- Job: carries the electronics and four motors of a 12 g indoor quadcopter.
- Datum: centre of the top face, +x to the tail. Motor axes at (±17.75, ±17.75).
- Motor holders: 7.3 mm spigot; two straps on the line to the centre, out to radius 4.45, 4.1 mm wide (inner) and 3.5 (outer). They clamp up to 1.15 mm.
- Canopy claws: |x| 10.6 to 11.8, |y| 8.1 to 9.1. Barbs reach 0.85 further out in x, 1.2 below the datum, and must come free when moved 0.9 outward in y.
- Canopy keys: two, x 14.8 to 15.8, |y| 4.4 to 5.9, down to 0.9 below the datum. The board passes between them.
- Cell pads: 13 × 3.3 at (0.2, ±6.15).
- Charging socket: x 15.9 to 22, 6.6 wide.
- Switch pegs: 0.76 mm at (-8.9, ±1.5).
- Wire joints: (13.4, 0), (13.4, ±2.7), (11.6, 3.1).
- Two leads per motor, 1.25 A.
- Load: 40 N down at the centre, shared by the motor positions.
- 200,000 a year.

The electronics need a board in any case, so I let it reach the motors and carry the load too. It is 1 mm FR4, etched and routed, which the holders can clamp.

Each arm is two struts 1.6 mm wide, one for each motor lead. At 10 N per motor and 13.3 mm of lever, their roots see about 250 MPa. That is under FR4's strength along the weave, but the arms run across it, so it needs a test.

The opening between the struts lets the canopy's claws through. The struts at nose and tail slant at 43.5 degrees, so a barb hooked under one slides clear as its claw moves outward.

Each motor hole is 7.2 mm, a 0.1 mm press for the spigot. Its two notches reach radius 4.6 and leave 0.2 mm beside each strap. The openings start at x = 7.2, just beyond the cell pads. A tongue 8.6 mm wide carries the socket and leaves 0.1 mm to the canopy's key on each side.

CAD program (build123d, mm):

```python
"""Frame board. z = 0 is its underside, 1 mm below the brief's datum."""

import math
from build123d import *

ROTOR_XY = 17.75  # rotor axes from the centre, both ways
BOARD_T = 1  # ordered to +-0.05, which the play of the holders' catches takes up
PLAY = 0.2  # behind the canopy's barbs, and beside the straps
DRAFT, SHUT_OFF = 1, 3  # on walls; wherever a mould's steel closes on steel
ROTORS = {"front left": (-1, -1, -1, -50.5), "front right": (-1, 1, 1, 32.5),
          "rear right": (1, 1, -1, -39.5), "rear left": (1, -1, 1, 42.5)}
BOARD_HALF = 23
PLATE_HALF = 10.9  # centre plate
TONGUE_END, TONGUE_HALF = 20.9, 4.3  # carries the charging jack
BAY_X, BAY_Y = 7.2, 6.5  # inner corner of each arm's opening
STRUT_W = 1.6
SIDE_STRUT = ((6.6, 10.1), 49)  # centre line of the strut at the flank: a point at its root, angle
END_STRUT = ((10.7, 5.95), 43.5)  # the same for the strut at nose or tail
STRUT_L = 9.6  # root to the bend into the motor ring
LOBE_FLAT = 8.4  # straight edge from each outer corner
RING_R = 5.5  # motor ring, toward the opening
MOTOR_HOLE = 7.2  # takes the cap's spigot
NOTCH_R = 4.6  # way for the cap's straps
CELL_HOLES, CELL_HOLE_D = [(13.4, -2.7), (13.4, 2.7)], 0.7  # plus, minus
THERMISTOR_AT, THERMISTOR_HOLE_D = (13.4, 0), 0.5  # the cell's third lead
AERIAL_AT, AERIAL_HOLE_D = (11.6, 3.1), 0.6
EYES = {0: 2.3, 180: 1.7}
EYE_SILL = -4.5
STRAP_LEG = 0.65
SWITCH_X = -8.9
SWITCH_PEG_Y, SWITCH_PEG_HOLE = 1.5, 0.9


def lean(height, draft=DRAFT):
    """How far a drafted wall of this height leans."""
    return height * math.tan(math.radians(draft))


def strap_width(eye):
    """At its root."""
    return eye + 2 * STRAP_LEG + 2 * lean(-EYE_SILL, SHUT_OFF)


def rounded(corners):
    """A flat face through corners (u, v, radius)."""
    face = Face(Wire.make_polygon([(u, v) for u, v, _ in corners]))
    for u, v, radius in corners:
        face = face.fillet_2d(radius, [face.vertices().sort_by_distance((u, v, 0))[0]])
    return face if face.normal_at().Z > 0 else -face


def on_strut(strut, along, aside=0):
    """A point on a strut of the rear right arm: along its centre line, and to the left of it."""
    (x, y), angle = strut
    c, s = math.cos(math.radians(angle)), math.sin(math.radians(angle))
    return x + along * c - aside * s, y + along * s + aside * c


def strut_edge(strut, side, x=None, y=None):
    """Where a strut's left (1) or right (-1) edge crosses the given x or y."""
    u, v = on_strut(strut, 0, side * STRUT_W / 2)
    slope = math.tan(math.radians(strut[1]))
    return (x, v + (x - u) * slope) if y is None else (u + (y - v) / slope, y)


def station(name, z=0):
    """A rotor's place, with its x axis along the arm toward the centre."""
    sx, sy = ROTORS[name][:2]
    return Location((sx * ROTOR_XY, sy * ROTOR_XY, z), (0, 0, math.degrees(math.atan2(-sy, -sx))))


half = STRUT_W / 2
arm = [(*strut_edge(SIDE_STRUT, 1, y=PLATE_HALF), 2), (*on_strut(SIDE_STRUT, STRUT_L, half), 5),
       (BOARD_HALF - LOBE_FLAT, BOARD_HALF, 4), (BOARD_HALF, BOARD_HALF, 0.8), (BOARD_HALF, BOARD_HALF - LOBE_FLAT, 4),
       (*on_strut(END_STRUT, STRUT_L, -half), 5)]
nose = [(-x, y, r) for x, y, r in [*arm, (*strut_edge(END_STRUT, -1, x=PLATE_HALF), 1.5)]]
tail = [*arm, (*strut_edge(END_STRUT, -1, y=TONGUE_HALF), 0.6), (TONGUE_END, TONGUE_HALF, 0.6)]
right = nose[::-1] + tail
with BuildSketch() as opening:
    Polygon((BAY_X, BAY_Y), strut_edge(END_STRUT, 1, y=BAY_Y), on_strut(END_STRUT, STRUT_L, half),
            on_strut(SIDE_STRUT, STRUT_L, -half), strut_edge(SIDE_STRUT, -1, x=BAY_X), align=None)
    with Locations((ROTOR_XY, ROTOR_XY)):
        Circle(RING_R, mode=Mode.SUBTRACT)
    fillet(opening.vertices(), 0.6)
    mirror(about=Plane.XZ)
    mirror(about=Plane.YZ)
with BuildSketch() as seat:
    for turn, eye in EYES.items():
        Rectangle(2 * NOTCH_R, strap_width(eye) + 2 * PLAY, rotation=turn, align=(Align.MIN, Align.CENTER))
    Circle(NOTCH_R, mode=Mode.INTERSECT)
    fillet(seat.vertices().filter_by(lambda v: abs(v.X) > 1 and abs(v.Y) > 1), 0.5)
    Circle(MOTOR_HOLE / 2)
with BuildPart() as board:
    with BuildSketch():
        add(rounded(right + [(x, -y, r) for x, y, r in right[::-1]]))
        add(opening.sketch, mode=Mode.SUBTRACT)
        with Locations(*map(station, ROTORS)):
            add(seat.sketch, mode=Mode.SUBTRACT)
    extrude(amount=BOARD_T)
    with Locations(*CELL_HOLES):
        Hole(CELL_HOLE_D / 2)
    with Locations(THERMISTOR_AT):
        Hole(THERMISTOR_HOLE_D / 2)
    with Locations(AERIAL_AT):
        Hole(AERIAL_HOLE_D / 2)
    with Locations((SWITCH_X, -SWITCH_PEG_Y), (SWITCH_X, SWITCH_PEG_Y)):
        Hole(SWITCH_PEG_HOLE / 2)

result = board.part
```
